Two batteries, each 122 × 44 × 48 mm and 560 g, lie side by side on a quadcopter's deck, long sides together, and need a seat that stops them from sliding. Two straps, 16 mm wide and 1 mm thick, go round both batteries 36 mm either side of the middle. The deck must stay watertight, so no strap may pass through it; it offers only two 3.4 mm holes, 68 mm to each side on the batteries' centre line, for M3 × 6 screws from below. Neighbouring units leave 150 mm of width. A landing slows the batteries at 76 m/s², an 85 N load, in damp air at up to 50 °C. One goes into each of 60 aircraft a year.

The straps have to pass beneath the batteries but above a closed deck, so the tray needs tunnels in its underside. Printing makes these without a mould, which suits 60 a year, and ASA stands 50 °C and weather.

Each tunnel is 17 mm wide and 1.4 mm high, room for the 1 mm strap, and leaves 1.6 mm of the 3 mm floor above it for 12 mm inside the rim at each end; between these, one of the outer windows lays the strap open to the batteries. Supports are printed in the tunnels and picked out. The 85 N of a landing presses the floor straight onto the deck, so it spans only the tunnels.

A rim 1.6 mm thick, which rises 9 mm above the floor, holds the pair with 0.3 mm of play on each side. Three windows lighten the floor. Two 11 mm bosses outside the rim take threaded inserts, melted in from below, for the deck's screws. Across the bosses the tray measures 147 mm.

CAD program (build123d, mm):

```python
"""Pack tray. The straps hold the packs to the tray, and two screws hold the tray to the deck, which stays closed."""

from build123d import *

PACK, PACK_Y, STRAP_X, STRAP_W, PACK_FLOOR = (122, 44, 48), -128, 36, 16, 3
STRAP_WAY = (STRAP_W + 1, 1.4)  # width and height of each strap's tunnel under the tray's floor
Z = Vector(0, 0, 1)
CUT = Mode.SUBTRACT
UP = (Align.CENTER, Align.CENTER, Align.MIN)


def boss(d, at, way, length, mode=Mode.ADD):
    add(Solid.make_cylinder(d / 2, length, Plane(origin=at, z_dir=way)), mode=mode)


def hole(d, at, way, depth, lead=0.0):
    """A round hole, with a lead-in chamfer at its mouth."""
    boss(d, at, way, depth, CUT)
    if lead:
        add(Solid.make_cone(d / 2 + lead, d / 2, lead, Plane(origin=at, z_dir=way)), mode=CUT)


def block(x, y, z, mode=Mode.ADD):
    """A box between two values on each axis."""
    add(Solid.make_box(abs(x[1] - x[0]), abs(y[1] - y[0]), abs(z[1] - z[0]), Plane((min(x), min(y), min(z)))), mode=mode)


def outline(points, plane=Plane.XY, r=0.0):
    """A polygon with rounded corners; a third number in a point is that corner's own radius."""
    with BuildSketch(plane) as sketch:
        Polygon(*[p[:2] for p in points], align=None)
        for p in points:
            if radius := p[2] if len(p) > 2 else r:
                fillet(sketch.vertices().sort_by_distance((*p[:2], 0))[0], radius)
    return sketch.sketch


def oblong(x, y, r, plane=Plane.XY):
    return outline([(x[0], y[0]), (x[1], y[0]), (x[1], y[1]), (x[0], y[1])], plane, r)


PACK_SCREWS = [(s * (PACK[0] / 2 + 7), PACK_Y) for s in (-1, 1)]
STRAP_Y = PACK[1] + 2.5

x, y, (width, height) = PACK[0] / 2 + 0.3, PACK[1] + 0.3, STRAP_WAY
with BuildPart() as part:
    extrude(oblong((-x - 1.6, x + 1.6), (-y - 1.6, y + 1.6), 2), 12)
    for sx, sy in PACK_SCREWS:
        boss(11, (sx, sy - PACK_Y, 0), Z, 7)
    block((-x, x), (-y, y), (PACK_FLOOR, 12), CUT)
    for sx, sy in PACK_SCREWS:
        hole(4, (sx, sy - PACK_Y, 0), Z, 7)
    for span in ((-54, -24), (-15, 15), (24, 54)):
        extrude(oblong(span, (-32, 32), 6), PACK_FLOOR, mode=CUT)
    with Locations((-STRAP_X, 0), (STRAP_X, 0)):
        Box(width, 2 * STRAP_Y, height, align=UP, mode=CUT)

result = part.part
```
